The drone's flight pack hangs below two rails under the hub, and needs something to be strapped up against. The pack weighs 1.35 kg and measures 64 mm wide, 172 long and 58 tall; a foam pad goes between. Two hook-and-loop straps, 20 mm wide and 1.5 mm thick, go round it, 32 mm before and behind the middle. Crews change packs many times a day.

From the centre of your part, the rails run lengthwise at 34 mm to each side. Four hangers come down from them, 58 mm before and behind the centre, each with two M3 threads 7 mm either side of its rail. There is 8 mm between the hangers' lower faces and the rails. Design for 3 g landings, outdoors. 40 a year.

A flat plate across the four hangers does the job: 90 x 132 x 2 mm, with eight 3.2 mm holes. The straps pass through four slots, 3 x 22 mm, centred 32.75 mm from the centreline. That is half the pack's width plus half the strap's thickness, so the webbing runs straight down the pack's sides. It also puts the pull almost under the rails. Over the plate the strap has 8 mm below the rails.

At 3 g the pack pulls 40 N, or 20 N at each strap. With 26 mm from strap to hanger that is 520 N mm. The weakest section is beside the 36 x 26 mm lightening window, where 54 mm of width remains: about 14 MPa.

7075-T6 sheet, laser cut and anodised, is far from its limit and stays flat in daily use.

The webbing turns over the slots' edges under load, and square laser-cut edges would fray it until a pack drops. So the rims of all four slots are rounded to 0.5 mm on both faces, before anodising.

CAD program (CadQuery, mm):

```python
"""Battery plate."""

import cadquery as cq

PLATE_T = 2
M3_CLOSE = 3.2
RAIL_X = 34
HANGER_SCREW = 7
SHELF = (90, 132)
SHELF_HANGER = 58
STRAP_Y = 32
BATTERY = (64, 172, 58)
WEBBING = (20, 1.5)
SLOT_ROUND = 0.5  # on the slots' rims, as the webbing turns over them; before anodising
SIDES = (1, -1)


def corners(x, y):
    return [(x, y), (-x, y), (-x, -y), (x, -y)]


def hanger_holes(*ys):
    return [(s * RAIL_X + t * HANGER_SCREW, y) for y in ys for s in SIDES for t in SIDES]


slot_x = (BATTERY[0] + WEBBING[1]) / 2

slots = (
    cq.Workplane("XY")
    .pushPoints(corners(slot_x, STRAP_Y))
    .rect(3, WEBBING[0] + 2)
    .extrude(PLATE_T)
    .edges("|Z")
    .fillet(1.2)
)
window = cq.Workplane("XY").rect(36, 26).extrude(PLATE_T).edges("|Z").fillet(5)

plate = (
    cq.Workplane("XY")
    .rect(*SHELF)
    .extrude(PLATE_T)
    .edges("|Z")
    .fillet(4)
    .cut(slots)
    .cut(window)
)
plate = (
    plate.edges("not |Z")
    .filter(lambda edge: abs(abs(edge.Center().x) - slot_x) < 2)
    .fillet(SLOT_ROUND)
)
plate = (
    plate.faces(">Z")
    .workplane(origin=(0, 0, 0))
    .pushPoints(hanger_holes(SHELF_HANGER, -SHELF_HANGER))
    .hole(M3_CLOSE)
)

result = plate
```
